Air at up to 8 bar pushes this part 25 mm along a 48 mm bore, and it pushes an oil plunger. With the datum at its air-side face, resting on the end cover, the stroke must end on the head's ring-shaped face, 43 to 48 mm in diameter and 51 mm away; a return spring of 38 mm outside diameter stands on the head at 67 mm and must be 56 mm long at rest. The 15.95 mm plunger is tapped M6 and held by an M6 × 16 button-head screw (head 10.5 × 3.3 mm) on a 1 mm sealing ring, a 42 × 3 mm O-ring seals the bore, and a split guide ring, 4 mm wide and 1.5 mm thick, keeps metal off it. One goes into each of 1,000 pumps a year.

The two stops are 51 mm apart and the stroke is 25 mm, so the piston is 26 mm long. The spring's rest length puts its seat at 67 - 56 = 11 mm. That makes a cup: an 11 mm crown with a skirt round the spring. The skirt is 40 mm inside, 1 mm clear of the spring all round, and its end stops on the head's ring.

It is turned from 6061-T6 and hard anodised. Skirt, grooves and plunger seat are cut in one chucking, so plunger and guide ring share an axis.

The body is 47.4 mm. The seal's groove floor, 42.7 mm, squeezes the 3 mm cord by 12%, which keeps drag low. The guide ring's groove is 44.8 mm, so the ring stands 0.2 mm proud and touches the bore first. On the air side a 12 mm recess, 4.5 mm deep, sinks the screw head and its ring. A 16.05 mm seat, 2 mm deep, centres the plunger.

CAD program (CadQuery, mm):

```python
"""Piston. A cup: the spring lies in it, and its skirt ends the stroke."""

import cadquery as cq

CLEAR_M6 = 6.6
STROKE = 25
BARREL_L = 70
COVER_SPIGOT = (47.9, 3)
HEAD_SPIGOT = 16
PISTON_D, PISTON_CUP, CROWN = 47.4, 40, 11
PISTON_L = BARREL_L - COVER_SPIGOT[1] - HEAD_SPIGOT - STROKE
PISTON_GROOVE = (42.7, 3.5, 4)  # squeezes the greased 42 x 3 ring by 12%
GUIDE_GROOVE = (44.8, 14, 4.2)
PISTON_SINK, PISTON_SEAT = (12, 4.5), (16.05, 2)
EDGE = 0.5


def groove(d, z, w):
    """The ring that cuts a groove round the z axis."""
    return (
        cq.Workplane("XY", origin=(0, 0, z))
        .circle(d / 2 + w)
        .circle(d / 2)
        .extrude(w)
    )


piston = cq.Workplane("XY").circle(PISTON_D / 2).extrude(PISTON_L).edges("%CIRCLE").chamfer(EDGE)
for size in PISTON_GROOVE, GUIDE_GROOVE:
    piston = piston.cut(groove(*size))

piston = (
    piston.faces(">Z")
    .workplane()
    .hole(PISTON_CUP, PISTON_L - CROWN)
    .faces(">Z")
    .workplane()
    .hole(PISTON_SEAT[0], PISTON_L - CROWN + PISTON_SEAT[1])
    .faces("<Z")
    .workplane()
    .cboreHole(CLEAR_M6, *PISTON_SINK)
)

result = piston
```
